Two of these members carry the sensor plate across the front of a robot's frame. Positions run sideways from the centre line.

- Ends: welded between two lengthwise rails of 20 mm square tube, whose inner faces lie 220 mm each side. Upper faces are flush.
- Sensor plate: rests on top, with an M5 thread at 120 mm each side. The screws come from below and have 8.5 mm heads.
- Front panel: held to the foremost member by two snap studs, 195 mm each side, at mid-height of its front face. Their rubber grommets need a 10 mm hole in a 2 mm wall.
- Load: plate and sensors weigh up to 6 kg, and bumps reach 3 g. Four screws share this.
- One drawing for both positions is preferred.
- Damp, sometimes wet. 80 a year.

A 20 × 20 × 2 mm tube in 6063-T6 matches the rails and gives the 2 mm wall that the grommets need. It is sawn to 440 mm and welded in.

In a 3 g bump each screw carries 6 × 9.81 × 3 / 4 = 44 N, 100 mm from the rail's end: 4.4 N m. The weakest section is at the screw, where both walls are drilled; about 450 mm³ remains, so the stress is 10 MPa. Size follows from the neighbours, not from strength.

At each screw the lower wall has a 10 mm hole and the upper a 5.5 mm one. The head goes up inside the tube and clamps the upper wall to the plate, so a short M5 screw does and the tube is not squeezed.

The two 10 mm stud holes are in the front wall only. The rear member has them too and does not use them, which keeps one part for both places.

CAD program (CadQuery, mm):

```python
"""Brow cross rail, drawn upside down about its middle: on the robot +z points down and +y to the front, so UP and AFT here name the drawing's axes only."""

import cadquery as cq

UP = (0, 0, 1)
LEFT = (1, 0, 0)
AFT = (0, 1, 0)
SIDES = (1, -1)
CLEAR = {3: 3.4, 4: 4.5, 5: 5.5, 6: 6.6, 8: 9, 10: 11, 12: 12.5}
BROW_BOLT_X = 120
POST = 20
TUBE_WALL = 2
TUBE_R = 2.5
RAIL_X = 230
STUD_GROMMET = (10, 6)
SHELL_CLIP_X = 195
SUNK = {5: (10, CLEAR[5]), 8: (14, CLEAR[8])}  # a screw's head passes through one wall of a tube and clamps the other
POST_HALF = RAIL_X - POST / 2


size = POST
length = 2 * POST_HALF
top = [(s * BROW_BOLT_X, 0) for s in SIDES]
side = [(s * SHELL_CLIP_X, 0) for s in SIDES]

bore = (
    cq.Workplane("XY")
    .box(length, size - 2 * TUBE_WALL, size - 2 * TUBE_WALL)
    .edges("|X")
    .fillet(TUBE_R - TUBE_WALL)
)
part = cq.Workplane("XY").box(length, size, size).edges("|X").fillet(TUBE_R).cut(bore)

for s, d in zip(SIDES, SUNK[5]):
    part = part.cut(
        cq.Workplane(cq.Plane((0, 0, 0), LEFT, UP)).pushPoints(top).circle(d / 2).extrude(s * size)
    )

part = part.cut(
    cq.Workplane(cq.Plane((0, 0, 0), LEFT, AFT)).pushPoints(side).circle(STUD_GROMMET[0] / 2).extrude(size)
)

result = part
```
